Two thin wires steady a boom at the back of a lunar rover. Each wire is tied to one of these anchors on the deck.

What it has to do:

- Screw into an M4 thread that goes right through the 8 mm stainless deck, without coming out below.
- Hold a 0.8 mm steel wire 9 mm above the deck's top face, so that it can't slide up or down.
- Take up to 50 N from the wire, square to the anchor's axis, when the boom is knocked.
- Tighten firmly with a simple tool. Foil surrounds it on the deck, so a spanner at deck level would tear the film.

The rover uses two, so four are made a year.

Everything here is round about one axis, so it is turned from 303 bar in one piece with its stud.

The stud is M4 and 7 mm long, 1 mm short of the deck's thickness. A 3 mm relief under the shoulder lets the 7 mm body seat flat. That seat matters: with the shoulder loose, the stud is held only from where its thread starts, 1.5 mm below the deck's face. 50 N at 10.5 mm is 525 N mm, and the relief alone would see about 200 MPa, close to the yield of 303. With the shoulder tight on the deck, much of that goes into the face.

The body is 12 mm high. A groove 1.5 mm wide, turned down to 5 mm and centred at 9 mm, keeps the wire at its height. Instead of flats I drill a 2 mm cross hole 4 mm up. A tommy bar through it tightens the post from above the foil.

The part in CadQuery (millimetres):

```python
"""Stay post."""

import cadquery as cq

SIDES = (-1, 1)  # lower, upper edge of the groove
LEAD_IN = 0.5
DECK_TOP = 201
STAY_POST_D = 7
STAY_POST_H = 12
STAY_Z = 210
STAY_STUD, STAY_RELIEF, STAY_GROOVE = (4, 7), (3, 1.5), (5, 1.5)  # diameter, length

STAY_GROOVE_Z = [STAY_Z - DECK_TOP + way * STAY_GROOVE[1] / 2 for way in SIDES]
STAY_POST_OUTSIDE = [
    (STAY_STUD[0] / 2 - LEAD_IN, -STAY_STUD[1]),
    (STAY_STUD[0] / 2, -STAY_STUD[1] + LEAD_IN),
    (STAY_STUD[0] / 2, -STAY_RELIEF[1]),
    (STAY_RELIEF[0] / 2, -STAY_RELIEF[1]),
    (STAY_RELIEF[0] / 2, 0),
    (STAY_POST_D / 2, 0),
    (STAY_POST_D / 2, STAY_GROOVE_Z[0]),
    *[(STAY_GROOVE[0] / 2, z) for z in STAY_GROOVE_Z],
    (STAY_POST_D / 2, STAY_GROOVE_Z[1]),
    (STAY_POST_D / 2, STAY_POST_H - LEAD_IN),
    (STAY_POST_D / 2 - LEAD_IN, STAY_POST_H),
]

post = (
    cq.Workplane("XZ")
    .polyline([(0, -STAY_STUD[1]), *STAY_POST_OUTSIDE, (0, STAY_POST_H)])
    .close()
    .revolve(360, (0, 0, 0), (0, 1, 0))
)

# for a tommy bar
tommy_hole = cq.Workplane("YZ", origin=(0, 0, 4)).circle(2 / 2).extrude(STAY_POST_D, both=True)

result = post.cut(tommy_hole)
```
